- Stiffens the rear crossbar of a towed trimaran when someone leans on the boat; 150 needed yearly.
- Datum: centreline, on the crossbar's top, which is 12.7 mm above the deck.
- The pair takes 87 N m at ±102 mm. The crossbar there has 1,860 mm⁴ and 281 mm³, and welding has softened it to 65 MPa.
- Hull screws at ±102 mm: 1/4-20, 31.75 mm long, heads 11.1 mm across, threaded into the deck from its surface down.
- At ±330 mm, 10 mm sleeves stand 20 mm above the datum. Handle eyelets are clamped on top of them.
- The frame lifts straight up past an electronics box: keep within 18 mm aft of the bar's axis.
- River and brackish water.

The softened crossbar can bear only 65 × 281 = 18 N m, so this piece must draw the other 69. That takes at least 7,000 mm⁴. A 35 × 20 × 2 mm tube has 9,450 mm⁴ at its holes and carries its share at 81 MPa. It is screwed down and never welded, so it keeps the full 170 MPa of 6063-T6.

The 20 mm height ends flush with the sleeves, and half of 35 mm stays inside the 18 mm limit.

A 31.75 mm screw could not reach the deck from the top of the tube. So the top wall has 12.5 mm holes that let the heads drop in, and they clamp the bottom wall through 7.5 mm holes. At the ends, 10.2 mm holes run right through for the sleeves. Saw and drill make the whole part.

The part in CadQuery (millimetres):

```python
"""Aft stiffener."""

import cadquery as cq

SIDES = (-1, 1)  # port, starboard
OUTRIGGER_Y = 330
HULL_SCREW_Y = 102
BAR_LENGTH = 716
STIFFENER = (35, 20, 2)
FRAME_HOLE, ACCESS_HOLE = 7.5, 12.5
SLEEVE_HOLE = 10.2


def box_tube(width, height, wall, length):
    """Rectangular tube along y, lying on z = 0."""
    return (
        cq.Workplane("XZ", origin=(0, 0, height / 2))
        .rect(width, height)
        .rect(width - 2 * wall, height - 2 * wall)
        .extrude(length / 2, both=True)
    )


def both_sides(y):
    return [(0, s * y) for s in SIDES]


bar = (
    box_tube(*STIFFENER, BAR_LENGTH)
    .faces(">Z")
    .workplane(origin=(0, 0, 0))
    .pushPoints(both_sides(OUTRIGGER_Y))
    .hole(SLEEVE_HOLE)
    .faces(">Z")
    .workplane(origin=(0, 0, 0))
    .pushPoints(both_sides(HULL_SCREW_Y))  # the hull's screws drop through the top wall
    .cboreHole(FRAME_HOLE, ACCESS_HOLE, 2 * STIFFENER[2])
)

result = bar
```
